- Links a small in-line force transducer to a ball on a fixed post, so that the transducer feels pull and no bending.
- Datum: the ball's centre, 8 mm above an aluminium strip. The ball is 7.9 mm in diameter.
- Above and below the ball are flanges of 9.4 mm diameter, their faces 3.6 mm from the centre. The post's foot is 10 mm across and rises 1.5 mm from the strip.
- The strip's edge can be as near as 6 mm to the post's axis, on the side of the pull. At one post in seven, the inner flexor's, it is 26 mm away, and the pull leans up to 12° toward the strip.
- The transducer is 12 mm in diameter and 15 mm long, tapped M4 x 0.7, 6.5 mm deep.
- Motion: free turning about the post, and 25° of rock each way.
- Pull up to 275 N; sweat.
- 35 a year.

Rocking 25° between two flanges decides the thickness. At the flange's rim a 2.5 mm tab reaches 4.7 × tan 25° + 1.25 / cos 25° = 3.57 mm, just inside the 3.6 mm available. The eye is reamed to 8 mm for the 7.9 mm ball and chamfered 0.3 mm on both sides.

The transducer's face is 9.5 mm from the eye. Fully rocked, its lower rim is then 9.5 × cos 25° - 6 × sin 25° = 6.1 mm out, just past the strip's edge where that is 6 mm away. The round neck between them is 8 mm, which clears the post's foot by 0.1 mm; a 12 mm neck would strike it.

The inner flexor's post fails this. Its pull crosses 26 mm of strip, and at 12° the transducer's far rim would be 24.5 × sin 12° + 6 × cos 12° = 11.0 mm below the ball's centre, 3 mm into the strip, which would bend the transducer and falsify its reading. The muscles' designer is therefore asked to move that post 20 mm along the pull, to the row of holes 6 mm from the edge, and to cut its muscle 20 mm shorter, before the tabs are fitted. There the transducer passes the edge as it does at the other six, and the same tab serves all seven.

The head is 12 mm across. Beside the eye the stress is 275 / (2 × 2 × 2.5) = 28 MPa, and in the stud's 3 mm relief 39 MPa, both easy for 6061-T6. Tab and M4 stud are one piece, turned from bar, then milled flat and reamed. Black anodising keeps off sweat.

The model, in CadQuery:

```python
"""Cell tab. It screws into one end of an in-line transducer. The origin is the eye's centre; the post's axis is x, and the stud points to +z."""

import math
import cadquery as cq

TAB_T = 2.5
TAB_EYE = 8
CELL_D = 12
CELL_AT, CELL_NECK, CELL_FLATS, STUD_L, RELIEF = 9.5, 8, 7.5, 5.4, (3, 1.4)
STUD_D = 4
EDGE = 0.3


def tab_waste(flats):
    """What is cut from a round end to leave a flat tab, with its eye along x."""
    sides = (
        cq.Workplane("XY", origin=(0, 0, flats))
        .pushPoints([(side * (TAB_T + CELL_D) / 2, 0) for side in (-1, 1)])
        .rect(CELL_D, 2 * CELL_D)
        .extrude(-flats - CELL_D)
    )
    eye = cq.Workplane("YZ").circle(TAB_EYE / 2).extrude(CELL_D, both=True)
    return sides.union(eye)


def stud_profile():
    """(radius, distance from the face behind it) of an M4 stud, from its tip to the end of its relief."""
    return [(RELIEF[0] / 2, STUD_L), (STUD_D / 2, STUD_L - (STUD_D - RELIEF[0]) / 2), (STUD_D / 2, RELIEF[1]), (RELIEF[0] / 2, RELIEF[1]), (RELIEF[0] / 2, 0)]


NECK_AT = math.sqrt(CELL_D ** 2 - CELL_NECK ** 2) / 2

tab = (
    cq.Workplane("XZ")
    .moveTo(0, -CELL_D / 2)
    .threePointArc((CELL_D / 2, 0), (CELL_NECK / 2, NECK_AT))
    .polyline(
        [(CELL_NECK / 2, CELL_AT), *((r, CELL_AT + z) for r, z in reversed(stud_profile())), (0, CELL_AT + STUD_L)],
        includeCurrent=True,
    )
    .close()
    .revolve(360, (0, 0, 0), (0, 1, 0))
    .cut(tab_waste(CELL_FLATS))
)

# the eye's two rims
rim = TAB_EYE / 2 + EDGE
tab = (
    tab.edges(cq.selectors.BoxSelector((-TAB_T, -rim, -rim), (TAB_T, rim, rim), boundingbox=True))
    .edges("%CIRCLE")
    .chamfer(EDGE)
)

result = tab
```
